At the end of a rock breaker's forearm, a steel tube 250 mm high and 200 mm wide with 12 mm walls and corners rounded to 24 mm outside has to pass its load on to a round hub of 140 mm diameter, which lies across the arm. With the middle of the tube's end as datum, the hub's axis is 325 mm ahead and 55 mm up; two flat side plates, 200 mm apart inside, already join tube and hub. This part continues the tube's upper wall to the hub and carries up to about 150 kN along the arm, reversing when the cylinder that tilts the hammer changes from pushing to pulling, while each blow changes it by only some 30 kN; a backing plate stands 3 mm out of the tube's end just under that wall, and 40 are needed a year.

The force arrives in the tube's top wall, so the shortest path is a flat plate in the same plane. The top of the hub is 55 + 70 = 125 mm above the datum, level with the tube's top, so the plate runs straight and needs no bend.

It is S355, 12 mm thick like the wall that it continues, 199 mm wide, for the 200 mm between the side plates, and 285.6 mm long, which leaves 0.2 mm at the hub. The stress is 150,000 / (199 × 12) = 63 MPa. At the tube only the flat 200 − 2 × 24 = 152 mm of the wall meets the plate in full, which makes 150,000 / (152 × 12) = 82 MPa there, against a yield strength of 355 MPa. A full reversal swings that by 164 MPa. A butt weld on a backing plate bears 71 MPa two million times, and so this swing about 2,000,000 × (71 / 164)³ = 160,000 times; the seam is therefore looked over for cracks at each service. The blows' 30 kN swing it by 16 MPa, too little to tire it.

The side plates are welded before this plate goes in, and at the full 200 mm it would have no play between them. At 199 mm it is 0.5 mm clear on each side.

Because the load reverses, the joint to the tube must be welded through its full depth. That edge is bevelled by 11 mm at 45°, leaving a 1 mm root over the backing plate. The other edge stays square, since the hub's curve already forms a groove. The plate is cut, bevelled, welded in and painted.

CAD program (OpenSCAD, mm):

```openscad
// Nose top.
//
// The origin is the middle of the plate's underside, 142.8 ahead of the middle of the tube's end and 113 above it;
// x runs across the arm, y toward the hub and z up. WRIST, DIPPER_X and DIPPER_Y count from the pin at the arm's elbow.

$fn = 96;

WRIST = [1615, 305];
WELD_GAP = 0.2;
ROOT_FACE = 1;
HUB_D = 140;
TUBE_H = 250;
TUBE_T = 12;
DIPPER_X = [-350, 1290];
DIPPER_W = 200;
SIDE_PLAY = 0.5;  // a side, since the side plates are welded first
DIPPER_Y = 250;
NOSE_X = DIPPER_X[1];
DIPPER_TOP = DIPPER_Y + TUBE_H / 2;

// Length of a web that runs from start to a hub and meets it beside its middle.
function toward_hub(start, hub) =
    let (reach = norm(hub - start), offset = HUB_D / 2 - TUBE_T)
    round(10 * (sqrt(pow(reach, 2) - pow(offset, 2)) - sqrt(pow(HUB_D / 2, 2) - pow(offset, 2)) - WELD_GAP)) / 10;

NOSE_TOP_START = [NOSE_X, DIPPER_TOP - TUBE_T];
length = toward_hub(NOSE_TOP_START, WRIST);

module web() {
    bevel = TUBE_T - ROOT_FACE;
    rotate([90, 0, 90])
        linear_extrude(height = DIPPER_W - 2 * SIDE_PLAY, center = true)
            polygon([
                [-length / 2, 0],
                [length / 2, 0],
                [length / 2, TUBE_T],
                [-length / 2 + bevel, TUBE_T],
                [-length / 2, ROOT_FACE]
            ]);
}

web();
```
